- Carries a motor's outer magnet ring and joins it to the gear shaft, in a hip drive that must turn easily by hand.
- Datum: motor axis; z = 0 at the outer end of the magnet ring's steel yoke.
- Yoke: bore 86.5, outside 89, magnets from 3 mm below its end.
- Gear shaft: knurled, 6.04 mm, from z = 4.2 to 11.
- Bearing 8 x 16 x 5 from z = 10.5 to 15.5; inner ring fixed to the bell.
- Encoder magnet 6 x 2.5, its top at z = 16.
- Fixed parts inside: windings, 81 across, to z = -1, screw heads to z = 6.9. A gear cage with a 12.4 bore, z = 3.7 to 6.7, should be nearly closed by the hub to hold grease.
- Motor cap around: bore 90.5, inner face z = 10.5.
- Load: 2.2 N m peak, 480 rpm.
- 1,000 a year.

The wearer feels this part's inertia through the gears, so it should be light. The steel yoke already carries the magnetic flux, so the bell can be 6061 aluminium.

It is turned from both ends. A seat 86.44 mm across centres the yoke with room for adhesive, and an 89 mm flange stops its end. The web lies at z = 7.5 to 9, which is 0.6 mm over the screw heads and 1.5 mm under the cap. Six 20 mm holes in it remove about 8 g, and leave 7 mm spokes.

The hub is 12 mm across, so only 0.2 mm stays open to the cage and the grease keeps in. Its 6 mm bore grips the knurled shaft.

The outer journal is 8.008 mm, tight in the bearing. A seat 2 mm deep in its end leaves the magnet 0.5 mm proud, since the bearing's steel would draw off its field.

The part in build123d (millimetres):

```python
"""Rotor bell. Heights here are 20 more than the brief's: the yoke's outer end lies at z = 20."""

import math
from build123d import *

LEAD_IN = 0.3


def circle_of(radius, count, first=0):
    return [(radius * math.cos(a), radius * math.sin(a)) for a in (math.radians(first + 360 * k / count) for k in range(count))]


ROTOR_BEARING = (8, 16, 5)
GEAR_Z = 17
GEAR_W = 6.7
GEAR_TOP = GEAR_Z + GEAR_W
SUN_TOP = GEAR_TOP + 0.5  # the bell seats here, clear of the planets
STATOR_Z = 7
STATOR_H = 10
YOKE_D = 89
YOKE_BORE = 86.5
YOKE_TOP = 20
BELL_BORE, WEB_Z, WEB_T, BELL_HUB_D = 84, 27.5, 1.5, 12
BELL_HOLES, BELL_HOLE_D = circle_of(27, 6), 20
SHAFT_D, SHAFT_TOP, MAGNET = 6, 31, (6, 2.5)
CAP_Z = 30.5
ROTOR_TOP = CAP_Z + ROTOR_BEARING[2]
MAGNET_PROUD = 0.5  # of the rotor bearing, whose steel draws off the encoder's field
MAGNET_Z = ROTOR_TOP + MAGNET_PROUD - MAGNET[1]
ROTOR_JOURNAL = ROTOR_BEARING[0] + 0.008
c = LEAD_IN
BELL_Z, BELL_R = STATOR_Z + STATOR_H + 0.5, YOKE_BORE / 2 - 0.03
BELL_OUT = [(BELL_R - c, BELL_Z), (BELL_R, BELL_Z + c), (BELL_R, YOKE_TOP), (YOKE_D / 2, YOKE_TOP), (YOKE_D / 2, YOKE_TOP + 1), (BELL_R, YOKE_TOP + 1), (BELL_R, WEB_Z + WEB_T), (5, WEB_Z + WEB_T),
            (5, CAP_Z), (ROTOR_JOURNAL / 2, CAP_Z), (ROTOR_JOURNAL / 2, ROTOR_TOP - 0.15), (ROTOR_JOURNAL / 2 - 0.15, ROTOR_TOP)]
BELL_IN = [(BELL_BORE / 2, BELL_Z), (BELL_BORE / 2, SUN_TOP), (SHAFT_D / 2 + c, SUN_TOP), (SHAFT_D / 2, SUN_TOP + c), (SHAFT_D / 2, SHAFT_TOP + 0.5), (2.5, SHAFT_TOP + 0.5),
           (2.5, MAGNET_Z), (MAGNET[0] / 2 + 0.03, MAGNET_Z), (MAGNET[0] / 2 + 0.03, ROTOR_TOP - c), (MAGNET[0] / 2 + 0.03 + c, ROTOR_TOP)]


def outline(corners, plane=Plane.XY):
    """A polygon whose corners (x, y, radius) are rounded."""
    clockwise = sum((q[0] - p[0]) * (q[1] + p[1]) for p, q in zip(corners, [*corners[1:], corners[0]])) > 0
    with BuildSketch(plane) as sketch:
        Polygon(*[p[:2] for p in corners[::-1 if clockwise else 1]], align=None)
        for x, y, radius in (p for p in corners if len(p) > 2 and p[2]):
            fillet(sketch.vertices().sort_by_distance((x, y, 0))[0], radius)
    return sketch.sketch.face()


def lathe_section(outside, inside=None):
    return outline([*outside, *(inside[::-1] if inside else [(0, outside[-1][1]), (0, outside[0][1])])], Plane.XZ)


def tube_section(bore, outside, length, z=0):
    return lathe_section([(outside / 2, z), (outside / 2, z + length)], [(bore / 2, z), (bore / 2, z + length)])


def hole(*steps):
    """A cutter from its mouth down: diameter and depth at each step."""
    points = [(0, 0, 0), *((d / 2, 0, -depth) for d, depth in steps)]
    return Solid.revolve(Face(Wire.make_polygon(points + [(0, 0, -steps[-1][1])] * bool(steps[-1][0]))), 360, Axis.Z)


def plain(d, depth):
    return hole((d, 0), (d, depth))


def cut(cutter, points, z, from_below=False):
    with Locations(*[Location((x, y, z), (180 * from_below, 0, 0)) for x, y in points]):
        add(cutter, mode=Mode.SUBTRACT)


with BuildPart() as part:
    revolve(lathe_section(BELL_OUT, BELL_IN), Axis.Z)
    revolve(tube_section(BELL_HUB_D, BELL_BORE, WEB_Z - SUN_TOP, SUN_TOP), Axis.Z, mode=Mode.SUBTRACT)
    cut(plain(BELL_HOLE_D, WEB_T), BELL_HOLES, WEB_Z + WEB_T)

result = part.part
```
